To show a relay's contact state, this flag rocks on a line in a contact plate and must appear in a front window only when the armature is pulled in; V-0, 500,000 a year. From that line, the plate's face is 1.2 mm ahead and has seats 1.1 mm wide, 3.3 mm long and 0.55 mm deeper than the line at x ±9; the clear roof is 35.8 mm ahead, with a window 6.4 x 1.8 mm centred at x -7.4, 2.1 mm below the line. Two 1.4 mm ears, spanning x 9.8 to 14.2 on both sides, 13.1 mm ahead and 6.2 mm below, move 0.76 mm down and back; arc barriers reach 7.2 mm ahead within x ±5.5, a button's guide occupies the front from x 1.8, and two lugs on the plate, centred at x ±9.6, hold the flag down from 0.6 mm above the line.

The ears move only 0.76 mm, but the window is 1.8 mm high. A lever solves this: driven at 13.1 mm and read at 35.4 mm, its tip moves about 2 mm.

It is a 1 mm plate in PA6 V0, light and smooth-running on the ears. Round feet of 0.5 mm radius rock in the plate's seats, so no pivot pin is needed. An arch 13 mm wide between the legs clears the arc barriers, and only a strip 7.6 mm wide runs to the front, on the side away from the button. The legs are thinned by 0.2 mm beneath the lugs, so that they can rock.

Two cheeks hang down to the ears. Their forks are open at the front with a lead-in and 1.5 mm wide, so the ears drive the flag both ways with 0.1 mm of play.

The face at the tip is 1.6 mm high. At rest its lower edge stands 0.1 mm above the window. The play in forks and seats lets it sag by 0.2 mm, but the return spring also bends the closed contacts' blades by 0.15 mm. This lifts the ears by a further 0.1 mm and the face by 0.3 mm, so it stays out of the window.

The model, in CadQuery:

```python
"""Flag. About the line on which its feet rock."""

import cadquery as cq

DRAFT = 0.5
SIDES = (1, -1)
WIDTH = 32.5
FLAG_X = -7.4
FLAG_W = 7.6
DECK_Y = 37.3
LUG_X = 9.6
CORE_Y = 23.5
POLE_Z = 6
YOKE_HALF = 14.7
HINGE_Y = CORE_Y - YOKE_HALF
SWING = 2.6  # degrees that the armature turns between rest and pulled in
ARMATURE_T = 2
APRON_T = 0.8
BLADE_X = 9
EAR_Y = 16.7
EAR_D = 1.4
FORK_PLAY = 0.1
EAR_Z = ARMATURE_T + APRON_T / 2
FLAG_Z, FLAG_T, FLAG_PIVOT_Y, FLAG_TIP_Y, FACE_H = 15.4, 1, 38.5, 3.1, 1.6
BAR_Y, ARCH_Y, ARCH_X, CHEEK_X, CHEEK_Z = 21.8, 28.2, 6.5, 13.3, 5
HINGE = cq.Location((0, HINGE_Y - FLAG_PIVOT_Y, POLE_Z - FLAG_Z), (1, 0, 0), SWING)


def symmetric(half):
    """Points on the +x side, followed by their mirror images."""
    return half + [(-x, *rest) for x, *rest in reversed(half)]


def fork():
    """The slot across the flag's cheeks in which the ears lie."""
    _, ear_y, ear_z = (HINGE * cq.Location((0, EAR_Y, EAR_Z))).toTuple()[0]
    mouth_y = BAR_Y - FLAG_PIVOT_Y
    width = EAR_D + FORK_PLAY
    mouth = cq.Workplane("YZ", origin=(0, mouth_y, ear_z))
    slot = mouth.slot2D(2 * (ear_y + 0.15 - mouth_y) + width, width).extrude(WIDTH, both=True)
    lead_in = mouth.polygon(4, 2 * (EAR_D + 0.3)).extrude(WIDTH, both=True)
    return slot.union(lead_in)


tip, bar, arch, sole = (y - FLAG_PIVOT_Y for y in (FLAG_TIP_Y, BAR_Y, ARCH_Y, DECK_Y - 0.2))

flag = (
    cq.Workplane("XY")
    .polyline(symmetric([(CHEEK_X, bar), (CHEEK_X, arch), (CHEEK_X - 0.5, sole), (ARCH_X, sole), (ARCH_X, arch)]))
    .close()
    .extrude(FLAG_T / 2, both=True)
)
flag = flag.union(
    cq.Workplane("XY", origin=(FLAG_X, tip, 0)).box(FLAG_W, bar - tip, FLAG_T, centered=(True, False, True))
)

# face: above the window at rest, in it when pulled in
flag = flag.union(
    cq.Workplane("XY", origin=(FLAG_X, tip, FLAG_T / 2 - FACE_H)).box(
        FLAG_W, FLAG_T, FACE_H, centered=(True, False, False)
    )
)

# round feet
for s in SIDES:
    flag = flag.union(
        cq.Workplane("YZ", origin=(s * BLADE_X, sole, 0)).slot2D(FLAG_T - 2 * sole, FLAG_T).extrude(1.5, both=True)
    )

# room under the plate's lugs
flag = flag.cut(
    cq.Workplane("XY", origin=(0, 0, FLAG_T / 2))
    .pushPoints(symmetric([(LUG_X, sole + 0.4 - 4.2)]))
    .box(2.5, 4.2, 0.4, centered=(True, False, True))
)

cheeks = (
    cq.Workplane("XY", origin=(0, 0, -FLAG_T / 2))
    .pushPoints([(s * (CHEEK_X - FLAG_T / 2), (bar + arch) / 2) for s in SIDES])
    .rect(FLAG_T, arch - bar)
    .extrude(CHEEK_Z - FLAG_Z + FLAG_T / 2, taper=DRAFT)
)
flag = flag.union(cheeks).cut(fork())

result = flag
```
